A slow pinion shaft in a sausage stuffer's drive needs its right-hand bearing. Measure from the outer face of the aluminium wall that holds it.

The wall is 25 mm thick and has a 42 mm bore. The bearing goes in from outside, after the shaft. The shaft is 24.95 mm across here and grows to 29.45 mm at a shoulder, 25.2 mm inside the face. A gear's 42 mm hub runs 6.2 mm outside the face. Shoulder and hub locate the shaft endways against the bearing.

A motor plate, 6 mm thick, lies on the same face, and its 60 mm bore has to be centred on the shaft by this part. Two M4 threads in the wall, 26 mm above and below the axis, are there for holding it.

The load is up to 2.5 kN across the shaft, at 3.4 rpm, in food-grade grease. One per machine: 2,000 a year.

At 3.4 rpm a plain bush is enough. Over 31 mm of length the pressure is 2,500 / (25 x 31) = 3.2 MPa, which is light for phosphor bronze in grease.

The bush has a barrel of 41.97 mm that slips into the wall, and a flange of 59.95 mm, 6 mm thick, that fills the motor plate's bore and ends flush with it. So one piece centres both shaft and plate. Barrel and bore are turned in one chucking from hollow bar, to run true with each other; the thrust face follows in a second.

Barrel and flange are just long enough to leave 0.2 mm at the shoulder and 0.2 mm at the hub. A chamfer at the bore's inner end keeps clear of the shoulder's corner, and one outside leads the barrel in. Two 4.5 mm holes in the flange take the screws, which also stop the bush from turning.

CAD program (OpenSCAD, mm):

```openscad
// Shaft bush.

$fn = 96;

CLEAR = 4.5;  // clearance hole, M4
SHAFT_D = 25;
SHAFT_PLAY = 0.05;
WEB = 25;
// the pinion passes this seat, so its bush slips in and is screwed on
BIG_BUSH_D = 42;
BUSH_FLANGE_D = 60;
BUSH_FLANGE_T = 6;
BUSH_SCREW_R = 26;
SLIP = 0.03;
SIDES = [-1, 1];
BUSH_SCREWS = [for (j = SIDES) [0, j * BUSH_SCREW_R]];
eps = 0.01;

// A solid of revolution about z from [diameter, z] corners.
module turned(outline) {
    rotate_extrude()
        polygon([for (p = outline) [p[0] / 2, p[1]]]);
}

d = BIG_BUSH_D - SLIP;
rim = BUSH_FLANGE_D - SHAFT_PLAY;

difference() {
    turned([
        [SHAFT_D, -BUSH_FLANGE_T],
        [rim, -BUSH_FLANGE_T],
        [rim, 0],
        [d, 0],
        [d, WEB - 1.5],
        [d - 1, WEB],
        [SHAFT_D + 1, WEB],
        [SHAFT_D, WEB - 0.5]
    ]);

    for (p = BUSH_SCREWS)
        translate([p[0], p[1], -BUSH_FLANGE_T - eps])
            cylinder(d = CLEAR, h = BUSH_FLANGE_T + 2 * eps);
}
```
